Design the lower case of a drone's 20 g slide-in battery, which also forms the rear belly; lengths run aft from the bay's front face, heights up from the ground. The bay's roof is at 22, the hull is 31.6 wide at 29 and draws in by 7 degrees a side to a flat belly at about 5, an ABS lid lies at 18.3, and the frame's hooks hang to 19.5, 10.7 out; inside go a 20 × 40 × 8 mm pouch cell and, with its underside at 16.1, a board 23.2 wide from 1.3 to 20.5, under which two sockets face forward, 5.6 × 3.4 centred 7.2 right and 7.5 × 2.45 centred 6.3 left. A sill in the frame, 1.4 thick with its top at 7.7 in a gap 4.6 wide, must hold the pack against 5 N and let go at the press of a finger; the cell pushes aft with 3 N in a fall, and 200,000 cases are needed a year.

A shell that is also a spring and gets closed for good suits moulded ABS, which welds to the lid. Walls are about 1 mm and follow the hull. The front wall steps down for hooks and sockets.

The latch is a tongue of the floor, 8.6 mm wide between two slits. Its barb drops 0.6 mm behind the sill, over a lead-in of 28 degrees. It bends at a root 12.6 mm away, where it is 1.2 mm thick. Snapping in lifts the barb by 0.6 mm and strains the root by 1.5 × 1.2 × 0.6 / 12.6² = 0.7%. The finger, though, presses on three ribs centred 5.4 mm from the root, so a full lift of 1 mm strains it by 3 × 1.2 × 1 / (5.4 × (3 × 12.6 − 5.4)) = 2.1%. As drawn that is too much: ABS bent at every change of battery should stay under about 1.5%. Before the mould is made, the rearmost rib must go and the other two move 2 mm forward; they are then centred 8.6 mm from the root, which gives 1.4%. A wall on the tongue shuts the pack behind it and meets the board at 1 mm of lift, which is soon enough only with the ribs so moved. Ribs under it and a ridge at the tail give the finger grip.

Ribs hold the cell with about 0.25 mm at each side. A wall 0.4 mm behind it, braced against the tail, spares its leads in a fall. The lid's ledge carries a 0.3 mm bead that melts in the ultrasonic weld.

CAD program (build123d, mm):

```python
"""Battery tray. x points left, y aft and z up from the ground; the bay's front face is at y = -7.5."""

import math
from functools import cache
from build123d import *

WALL = 1.0
DRAFT, SHUT = 0.75, 3.5  # on walls, and on the edges of windows where steel shuts on steel
PLAY = 0.2
Z_UNDER = 22
Z_PART = 29
NOSE = [(8.5, -57.7), (11.6, -57.2), (14, -53.4), (14.6, -47)]  # half the hull's plan at height Z_PART
TAIL = [(14.2, 44.5), (12.5, 47.3), (8.5, 48.9)]
LOWER_PLAN = (*NOSE, (15.8, -25), (15.8, 22), *TAIL)
BELLY = [  # y, z and half width of the flat
    (-60, 28.2, 12.4), (-52, 26.1, 12.2), (-44, 22.4, 11.5), (-35, 17.1, 10.5), (-26, 11, 9.5), (-17, 6.7, 9),
    (-7, 5.5, 9), (6, 5.3, 9), (20, 5.2, 8.8), (35, 5.2, 8.4), (52, 5.2, 7.8)]
BILGE_R, FLARE, HULL_DRAFT = 3, 68, 7
BATTERY_PLAN = (*LOWER_PLAN[:-3], (14.5, 45.8), (12.8, 48.8), (8.5, 50.4))
STERN = [(39.5, 3.6), (45.5, 5.6), (47.7, 10), (51.5, 27)]
BAY_Y = -7.5
BULKHEAD = 1.4
Z_BATTERY, Z_LID = Z_UNDER - PLAY, 18.3
LEDGE, BEAD_W, BEAD_H = 0.7, 0.4, 0.3  # the step that the lid is welded to, and its energy director
RAIL_FLANGE = 9.3
LATCH_X = 4.3
LATCH_ROOT = 4
LATCH_SLIT = 0.6
Z_CATCH = 7.7
CATCH_W = 4
CATCH_NOSE, Z_CATCH_NOSE = BAY_Y - 4.55, Z_CATCH + 0.7  # the lead-in starts above the sill, also when the pack hangs low on its rail
GRIP_Y, GRIP_L = 40.5, 14
CELL_W, CELL_L, CELL_T, CELL_Y, Z_CELL = 20, 40, 8, 2.4, 6.8
CELL_STOP, Z_CELL_STOP, CELL_STOP_R, CELL_BRACE_X = CELL_Y + CELL_L + 0.4, Z_CELL + CELL_T - 1, 0.55, 4.5  # the wall behind the cell, its root and its two braces
Z_CHARGER = 16.1
CHARGER_X = 11.6
CHARGER_FRONT = -6.2
PLUG_X = -7.2
PLUG_W = 5.6
PLUG_H = 3.4
USB_X, USB_W, USB_H = 6.3, 7.5, 2.45


def tan(angle):
    return math.tan(math.radians(angle))


def polar(r, angle):
    return r * math.cos(math.radians(angle)), r * math.sin(math.radians(angle))


def prism(points, z0, z1, draft=DRAFT):
    """A block with this anticlockwise outline at z0, that narrows toward z1."""
    ends = [[(x, y, z) for x, y in inward([points[-1], *points, points[0]], by)[1:-1]] for z, by in ((z0, 0), (z1, abs(z1 - z0) * tan(draft)))]
    sides = [[ends[0][k - 1], ends[0][k], ends[1][k], ends[1][k - 1]] for k in range(len(points))]
    return Solid(Shell([Face(Wire.make_polygon(corners)) for corners in (*ends, *sides)]))


def rib(x0, x1, y0, y1, z0, z1, draft=DRAFT):
    """A block with these sides at z0, that narrows toward z1."""
    (x0, x1), (y0, y1) = sorted((x0, x1)), sorted((y0, y1))
    return prism([(x0, y0), (x1, y0), (x1, y1), (x0, y1)], z0, z1, draft)


def both_sides(*shapes):
    return [*shapes, *(shape.mirror(Plane.YZ) for shape in shapes)]


def slab(z0, z1):
    return rib(-90, 90, -90, 90, z0, z1, 0)


def bar(plane, points, width):
    """An outline on that plane, as thick as width, half to each side."""
    outline = Face(Wire.make_polygon([plane.from_local_coords((u, v, -width / 2)) for u, v in points]))
    return Solid.extrude(outline, plane.z_dir * width)


def inward(points, by):
    """An open run of points, moved to its left."""
    ways = [(Vector(b) - Vector(a)).normalized() for a, b in zip(points, points[1:])]
    turns = zip([ways[0], *ways], [*ways, ways[-1]])
    return [tuple(Vector(p) + Vector(0, 0, 1).cross(a + b) * (by / (1 + a.dot(b))))[:2] for p, (a, b) in zip(points, turns)]


def plan_outline(plan, inset, z):
    half = inward([(0, plan[0][1]), *plan, (0, plan[-1][1])], inset)[1:-1]
    return Wire.make_polygon([*((x, y, z) for x, y in half), *((-x, y, z) for x, y in half[::-1])])


def belly_section(y, z, half, r):
    """A flat bottom, a round bilge and a side that flares out past the hull."""
    arc = [(half + across, y, z + r - down) for down, across in (polar(r, a) for a in (0, FLARE / 2, FLARE))]
    wide = (arc[2][0] + 14 / tan(FLARE), y, arc[2][2] + 14)
    side = [Edge.make_three_point_arc(*arc), Edge.make_line(arc[2], wide), Edge.make_line(wide, (wide[0], y, 60))]
    other = [e.mirror(Plane.YZ) for e in side]
    return Wire([Edge.make_line((-half, y, z), arc[0]), *side, Edge.make_line((wide[0], y, 60), (-wide[0], y, 60)), *other[::-1]])


@cache
def belly(wall=0):
    return Solid.make_loft([belly_section(y, z, row[2], BILGE_R - wall) for (y, z), row in zip(inward([row[:2] for row in BELLY], wall), BELLY)])


@cache
def hull(wall=0, plan=LOWER_PLAN):
    with BuildPart() as body:
        add(Solid.make_loft([plan_outline(plan, wall + (Z_PART - z) * tan(HULL_DRAFT), z) for z in (3, Z_PART + wall)], ruled=True))
        add(belly(wall), mode=Mode.INTERSECT)
    return body.solid()


@cache
def battery_body(wall=0):
    with BuildPart() as body:
        add(hull(wall, BATTERY_PLAN))
        add(rib(-30, 30, BAY_Y + PLAY + wall, 70, Z_BATTERY + wall, 0, 0.55), mode=Mode.INTERSECT)
        with BuildSketch(Plane.YZ):
            with BuildLine():
                tail = Spline(*inward(STERN, wall))
                Polyline(tail @ 1, (60, STERN[-1][1]), (60, 0), ((tail @ 0).X, 0), tail @ 0)
            make_face()
        extrude(amount=30, both=True, mode=Mode.SUBTRACT)
    return body.solid()


def latch_outline(top):
    """The line round the latch, from below the belly up to top."""
    with BuildPart() as line:
        with BuildSketch(Plane.XY.offset(4)):
            for inset, mode in ((0, Mode.ADD), (LATCH_SLIT, Mode.SUBTRACT)):
                with Locations((0, LATCH_ROOT - inset)):
                    RectangleRounded(2 * (LATCH_X + LATCH_SLIT - inset), 20, 1.6 - inset, align=(Align.CENTER, Align.MAX), mode=mode)
        extrude(amount=top - 4)
    return line.solid() & rib(-10, 10, BAY_Y - 1, 10, 0, 10, 0)


def latch_slits():
    """Both sides of that line go through."""
    return both_sides(latch_outline(Z_CATCH - 0.6) & rib(LATCH_X - 0.4, 10, -20, 10, 0, 10, 0))


def tray_notch():
    """The front wall steps down for the frame's hooks, for each socket and for the latch."""
    hook, latch = RAIL_FLANGE + 3.3, LATCH_X + LATCH_SLIT
    rise = lambda x, z0, z1: [(x, z0), (x + (z1 - z0) * tan(SHUT), z1)]
    side = lambda edge, sill: [*rise(latch, Z_CATCH - 1.1, sill), *rise(edge, sill, Z_LID), *rise(hook, Z_LID, 25)]
    usb, power = side(USB_X + USB_W / 2 + 0.15, Z_CHARGER - USB_H - 0.15), side(PLUG_W / 2 - PLUG_X + 0.15, Z_CHARGER - PLUG_H - 0.15)
    return bar(Plane.XZ.offset(-BAY_Y - 0.5), [*usb, *((-x, z) for x, z in power[::-1])], 3)


def ledge_outline(inset, z):
    """The inside of the tray at the lid's height, drawn in by inset."""
    return plan_outline(BATTERY_PLAN, WALL + (Z_PART - Z_LID) * tan(HULL_DRAFT) + inset, z)


def weld_bead():
    """The energy director, as moulded; the weld melts it into the lid."""
    flank = lambda side: Solid.make_loft([ledge_outline(LEDGE / 2 + 0.05 + side * half, z) for half, z in ((BEAD_W / 2, Z_LID), (0.02, Z_LID + BEAD_H))], ruled=True)
    return (flank(-1) - flank(1)) & rib(-20, 20, BAY_Y + 2.5, 60, 0, 25, 0)


def latch_wall():
    """It rises with the latch, and shuts the pack behind it."""
    y, lift, floor = CHARGER_FRONT + 0.1, 0.7, BELLY[7][1] + 0.7
    wall = rib(-LATCH_X + 0.02, LATCH_X - 0.02, y, y + 1.15, floor, Z_CHARGER - lift, 0.55)
    return wall - rib(USB_X - USB_W / 2 - PLAY, 10, y - 1, y + 3, Z_CHARGER - USB_H - lift - 0.1, 20, -0.55)


front, floor = BAY_Y + PLAY, BELLY[7][1]
with BuildPart() as room:
    add([slab(Z_LID, 30), Solid.make_loft([ledge_outline(LEDGE + (Z_LID - z) * tan(DRAFT), z) for z in (3, Z_LID)], ruled=True)])
    add(battery_body(WALL), mode=Mode.INTERSECT)
    add(rib(-20, 20, CELL_STOP, CELL_STOP + WALL, Z_CELL_STOP, 3, -0.55), mode=Mode.SUBTRACT)  # braced against the tail, it stops the cell before its leads are taut
    fillet(room.edges(Select.NEW).filter_by(lambda e: e.center().Z < Z_CELL_STOP - 0.1), CELL_STOP_R)
    add([rib(x - WALL / 2, x + WALL / 2, CELL_STOP + WALL / 2, 60, Z_CELL_STOP, 3, -0.55) for x in (CELL_BRACE_X, -CELL_BRACE_X)], mode=Mode.SUBTRACT)
    for sx in (1, -1):  # ribs that hold the cell and carry the board and the lid
        for y, x, z in ((CELL_Y - 0.8, 8.4, Z_CHARGER), (11, CELL_W / 2 + 0.3, Z_CHARGER), (24, CELL_W / 2 + 0.3, Z_LID), (38, CELL_W / 2 + 0.3, Z_LID)):
            add(rib(sx * x, sx * 20, y - 0.5, y + 0.5, z, 3, -0.55), mode=Mode.SUBTRACT)
            if z < Z_LID:
                add(rib(sx * (CHARGER_X + 0.2), sx * 20, y - 0.46, y + 0.46, Z_LID, z - 0.5, -0.55), mode=Mode.SUBTRACT)
    add([rib(-15, 15, y - 1, y + 1, Z_CELL, 3, 0) for y in (16, 32)], mode=Mode.SUBTRACT)
with BuildPart() as tray:
    add(battery_body())
    add(rib(-GRIP_L / 2, GRIP_L / 2, GRIP_Y - 1, GRIP_Y + 1, floor + 0.5, floor - 0.7, 25))  # finger ridge
    add([rib(-3, 3, y - 0.7, y + 0.7, floor + 0.6, floor - 0.3, 20) for y in (-4.4, -2, 0.4)])  # ribs on the latch
    add(room.part, mode=Mode.SUBTRACT)
    add(bar(Plane.YZ, [(-4, floor + 0.7), (-4, floor + 0.95), (LATCH_ROOT - 1, floor + 1.45), (LATCH_ROOT + 3, floor + 1.45), (LATCH_ROOT + 3, floor + 0.7)],
            2 * LATCH_X - 0.6))  # the latch thickens toward its root, and so bends evenly
    add([tray_notch(), *latch_slits()], mode=Mode.SUBTRACT)
    add(latch_outline(floor + 0.25) & rib(-10, 10, LATCH_ROOT - 1.5, 10, 0, 10, 0), mode=Mode.SUBTRACT)
    catch, arm = BAY_Y - BULKHEAD - 0.3, Z_CATCH + 0.1  # the barb drops 0.6 behind the bulkhead; its lead-in is 28 degrees
    add(bar(Plane.YZ, [(front + 1, arm + 1.4), (CATCH_NOSE, arm + 1.4), (CATCH_NOSE, Z_CATCH_NOSE), (catch - 0.4, arm - 0.7), (catch, arm - 0.7), (catch, arm), (front + 1, arm)], CATCH_W - 0.2))
    add(rib(-CATCH_W / 2, CATCH_W / 2, front + 0.17, front + 1.9, floor + 0.7, arm + 1.4, 0.55))
    add([latch_wall(), weld_bead()])

result = tray.part
```
